A rotor shaft, 12.005 mm in diameter, turns in two sealed 12 × 24 × 6 mm bearings. When the motor is built, the shaft is pressed down through both inner rings while the lower ring rests on a support. We need something between the rings that carries this force past the balls; allow 2 kN.

Measured from the upper face of the lower bearing, the upper bearing begins at 11 mm. The inner rings are 15.8 mm across, and the seals start at 16.4 mm. The fixed housing around the gap has a 21 mm bore, and a spring washer under the upper bearing narrows it to 20 mm. The part then turns with the shaft at up to 4,000 rpm in damp air. Order quantity is 600 a year.

The gap sets the length at 11 mm, and the end faces must be square so that the rings are not tilted. A plain sleeve does the job, turned and parted off from 303 stainless bar. It needs no coating in damp air.

The 12.1 mm bore slips over the shaft with about 0.1 mm of play, so only the bearings are pressed on. The outside is 15 mm: it bears on the inner rings alone, stays 0.7 mm inside the seals and clears the spring washer by 2.5 mm.

The section is 62 mm², so 2 kN gives 32 MPa, low for this steel. Tumbling removes burrs that could hold the faces apart.

The part in CadQuery (millimetres):

```python
"""Bearing spacer. The upper face of the lower bearing is at Z = 18, and Z points up."""

import cadquery as cq

TOWER_TOP = 35
BEARING_W = 6
LOWER_BEARING = 12
SPACER_D, SPACER_BORE = 15, 12.1  # between the inner rings: the press force passes through it, not through the balls
UPPER_BEARING = TOWER_TOP - BEARING_W

z = LOWER_BEARING + BEARING_W
height = UPPER_BEARING - LOWER_BEARING - BEARING_W

result = (
    cq.Workplane("XY", origin=(0, 0, z))
    .circle(SPACER_D / 2)
    .circle(SPACER_BORE / 2)
    .extrude(height)
)
```
